- Fixed foot of a toy turret: it carries a mast that a child turns all the way round.
- Datum: the deck's top, on the turret's axis; y points to the tail.
- Deck: a hole 12.2 mm across on the axis, and two six-sided sockets, 3.9 mm across flats and 5 mm deep, at (10.3, -5.8) and (-10.3, 5.8).
- Mast: a round foot 8.9 mm across, tapering to 8.82 over its 5 mm length. Below it hangs a split peg whose sprung legs want a 5.0 mm bore and whose barbs catch 7.6 mm below the foot's end. The foot's end sits at z -0.5.
- Neighbours on the deck start 18.9 mm in front and 21.4 mm behind; a gearbox lies 13 mm below.
- The mast must not wobble visibly, and friction of about 3 mN m has to be carried.
- For 100,000 toys a year, in dry use.

A steady mast needs a long bearing, but a tall base would look clumsy. I therefore sink the bearing through the deck's hole. The mast's foot turns in a tapered seat 5 mm long with 0.15 mm of play, and its end rests on a floor at z -0.5.

Below that, a 5.0 mm bore takes the split peg. Its boss ends 7.45 mm under the floor, so the barbs snap out with 0.15 mm to spare. A cone 1 mm deep at the bore's mouth closes the legs on the way in.

Above the deck is a hollow block of 30.7 x 22.4 mm, 7 mm high, with sloping shoulders. A collar adds 1.5 mm, and a well 4 mm deep hides the joint.

Two hollow pegs of 4.0 mm crush into the deck's sockets by 0.1 mm, so no glue is needed. All openings run up and down. An open-and-shut mould therefore makes it in ABS, with walls of 1.2 to 1.4 mm, and of 1.0 to 1.1 mm in the hollow pegs.

CAD program (CadQuery, mm):

```python
"""Turret base."""

import math
import cadquery as cq

WALL = 1.4  # deck and what stands on it
THIN_WALL = 1.2  # round the well and round the split peg's bore
DRAFT = 1
RIB_DRAFT = 0.5
LEAD_IN = 0.3
EDGE_R = 0.5
FIT = 0.15  # of small running fits, and behind each catch
PEG_D = 4.0
PEG_BORE = 1.8
PEG_L = 5.0
BASE, BASE_WALL_H, BASE_TOP, BASE_H = (30.7, 22.4), 5.0, (26.4, 19.2), 7.0
BASE_PEG_AT = (10.3, -5.8)  # and the opposite corner
BASE_NOTCH, BASE_NOTCH_DEPTH = (17.4, 14.6), 0.5
COLLAR_D, COLLAR_H, WELL_D, WELL_Z = 16.5, 1.5, 13.6, 4.5
JOURNAL_D, JOURNAL_L = 8.9, 5.0  # the mast's foot, under the well's floor
PIVOT_D = 5.0
PIVOT_L = 7.6
PIVOT_MOUTH = 1.0
SIDES = (1, -1)


def tan(degrees):
    return math.tan(math.radians(degrees))


def post(tip_d, foot_z, tip_z, angle=RIB_DRAFT):
    """A round boss or cored hole that narrows from its foot to its tip."""
    height = abs(tip_z - foot_z)
    cone = cq.Solid.makeCone(
        tip_d / 2 + height * tan(angle),
        tip_d / 2,
        height,
        cq.Vector(0, 0, foot_z),
        cq.Vector(0, 0, tip_z - foot_z),
    )
    return cq.Workplane(obj=cone)


def accessory_peg(ceiling_z):
    """A hollow peg for the deck; in a hollow accessory it hangs from the ceiling."""
    neck_z = EDGE_R - PEG_L
    neck_d = PEG_D + 2 * neck_z * tan(RIB_DRAFT)
    return (
        post(PEG_D, ceiling_z, 0)
        .union(post(neck_d, 0, neck_z))
        .union(post(neck_d - 2 * EDGE_R * tan(30), neck_z, -PEG_L, angle=30))
        .cut(post(PEG_BORE, -PEG_L, ceiling_z))
    )


BASE_PEGS = [(side * BASE_PEG_AT[0], side * BASE_PEG_AT[1]) for side in SIDES]


def base_body(inset=0.0):
    """The block with sloping shoulders and a shallow notch in each long side; with an inset, the room inside it."""
    length, width = (size - 2 * inset for size in BASE)
    top_length, top_width = (size - inset for size in BASE_TOP)
    wall_h = BASE_WALL_H - inset / 2
    narrowing = 2 * wall_h * tan(DRAFT)
    block = cq.Workplane("XY").rect(length, width).extrude(wall_h, taper=DRAFT)
    shoulders = (
        cq.Workplane("XY", origin=(0, 0, wall_h))
        .rect(length - narrowing, width - narrowing)
        .workplane(offset=BASE_H - inset - wall_h)
        .rect(top_length, top_width)
        .loft(ruled=True)
    )

    # the notch widens upwards, so it is drawn at its top and extruded down
    edge_y = width / 2
    outer_x, inner_x = BASE_NOTCH[0] / 2, BASE_NOTCH[1] / 2
    notch = (
        cq.Workplane("XY", origin=(0, 0, BASE_H))
        .polyline([
            (-outer_x, edge_y + 1),
            (-outer_x, edge_y),
            (-inner_x, edge_y - BASE_NOTCH_DEPTH),
            (inner_x, edge_y - BASE_NOTCH_DEPTH),
            (outer_x, edge_y),
            (outer_x, edge_y + 1),
        ])
        .close()
        .offset2D(BASE_H * tan(DRAFT), "intersection")
        .extrude(-BASE_H, taper=DRAFT)
    )
    return block.union(shoulders).cut(notch).cut(notch.mirror("XZ"))


def make_turret_base():
    base = (
        base_body()
        .union(post(COLLAR_D, BASE_H, BASE_H + COLLAR_H, angle=DRAFT))
        .faces(">Z")
        .edges()
        .fillet(LEAD_IN)
        .cut(base_body(WALL))
    )

    # the well; under its floor, the seat of the mast's foot and the bore of its peg
    seat_z = WELL_Z - JOURNAL_L
    base = (
        base
        .union(post(WELL_D + 2 * THIN_WALL, BASE_H - WALL, WELL_Z - WALL, angle=DRAFT))
        .union(post(JOURNAL_D + 2 * WALL, WELL_Z - WALL, seat_z - WALL, angle=DRAFT))
        .union(post(PIVOT_D + 2 * THIN_WALL, seat_z - WALL, seat_z - PIVOT_L + FIT, angle=DRAFT))
        .cut(post(WELL_D, BASE_H + COLLAR_H, WELL_Z, angle=DRAFT))
        .cut(post(JOURNAL_D + FIT - 2 * JOURNAL_L * tan(RIB_DRAFT), WELL_Z, seat_z))
        .cut(post(JOURNAL_D, WELL_Z, WELL_Z - EDGE_R, angle=30))
        .cut(cq.Workplane("XY", origin=(0, 0, seat_z)).circle(PIVOT_D / 2).extrude(-PIVOT_L))
        .cut(post(PIVOT_D, seat_z, seat_z - PIVOT_MOUTH, angle=30))
    )

    peg = accessory_peg(BASE_H - WALL)
    for x, y in BASE_PEGS:
        base = base.union(peg.translate((x, y, 0)))
    return base


result = make_turret_base()
```
